Sensors in a gripper's side detect a steel wedge inside by two small magnets that travel with it. This part carries the magnets. Datum: wedge axis, on the flat top of its 32 mm shank; y toward the sensors; mm.

- Magnets: 4 diameter, 4 long, upright, at (±7.25, 18), glued in. Sensors stand at (±7.25, 25.9).
- Steel close round the magnets would weaken their field.
- Two M3 cap screws, heads 5.5 diameter, pass down at (±6, 11) and clamp the part.
- The wedge's head rises at y = 8.
- Beyond the shank, rooms 8.4 wide at x = ±7.25 end at y = 22.2 in a half-round of radius 4.2. Height is 5.
- It moves 17.3 up and down and carries only the magnets' weight and the pressure of the screw heads, which includes 345 N each of the gripper's thrust.
- 800 a year.

Nothing loads this part except its own screws, but it must not short the magnets' field. Aluminium leaves the field alone, and a flat shape can be cut by laser. I take 5052 sheet 4 mm thick, the magnets' own length, so they sit flush on both faces.

A cross bar from y = 8.2 to 14 clears the wedge's head by 0.2 mm and is just wide enough for the 5.5 mm screw heads. Two arms, each 7 mm wide, carry the magnets out to y = 18, past the steel shank. They leave 0.7 mm to the side walls of their rooms.

The magnet holes are 4.1 mm, which gives the glue 0.05 mm all round and leaves a wall of 1.45 mm. These and the 3.4 mm screw holes are drilled in a jig, because together they set the magnets' distance from the sensors.

CAD program (OpenSCAD, mm):

```openscad
// Magnet holder. Carries two magnets clear of the wedge's steel; two M3 cap screws hold it on the shank

$fn = 96;

SENSOR_X = 7.25;
// one behind each sensor, magnetised upright, along z: 7 to 9 mT at the sensor
MAGNET_D = 4;
MAGNET_L = 4;
MAGNET_Y = 18;
MAGNET_GLUE = 0.1;
HOLDER_FROM = 8.2;
HOLDER_TO = 14;
ARM_W = 7;
HOLDER_R = 1;
NUT_SCREWS = [for (x = [-6, 6]) [x, 11]];
SCREW_HOLE = 3.4;  // M3 clearance
MAGNETS = [for (x = [-SENSOR_X, SENSOR_X]) [x, MAGNET_Y]];


// The right arm: a panel with two round upper corners and a round outer foot.
module tongue(width, bottom, top, radius) {
    hull() {
        for (x = [-1, 1] * (width / 2 - radius))
            translate([x, top - radius]) circle(radius);
        translate([width / 2 - HOLDER_R, bottom + HOLDER_R]) circle(HOLDER_R);
        translate([-width / 2, bottom]) square(HOLDER_R);
    }
}

module holder_outline() {
    // round the inner corners between the arms
    offset(r = -HOLDER_R) offset(delta = HOLDER_R) {
        translate([-SENSOR_X, HOLDER_FROM])
            square([2 * SENSOR_X, HOLDER_TO - HOLDER_FROM]);
        for (side = [0, 1])
            mirror([side, 0])
                translate([SENSOR_X, 0])
                    tongue(ARM_W, HOLDER_FROM, MAGNET_Y + ARM_W / 2, ARM_W / 2 - 0.5);
    }
}


linear_extrude(MAGNET_L)
    difference() {
        holder_outline();
        for (p = NUT_SCREWS)
            translate(p) circle(d = SCREW_HOLE);
        for (p = MAGNETS)
            translate(p) circle(d = MAGNET_D + MAGNET_GLUE);
    }
```
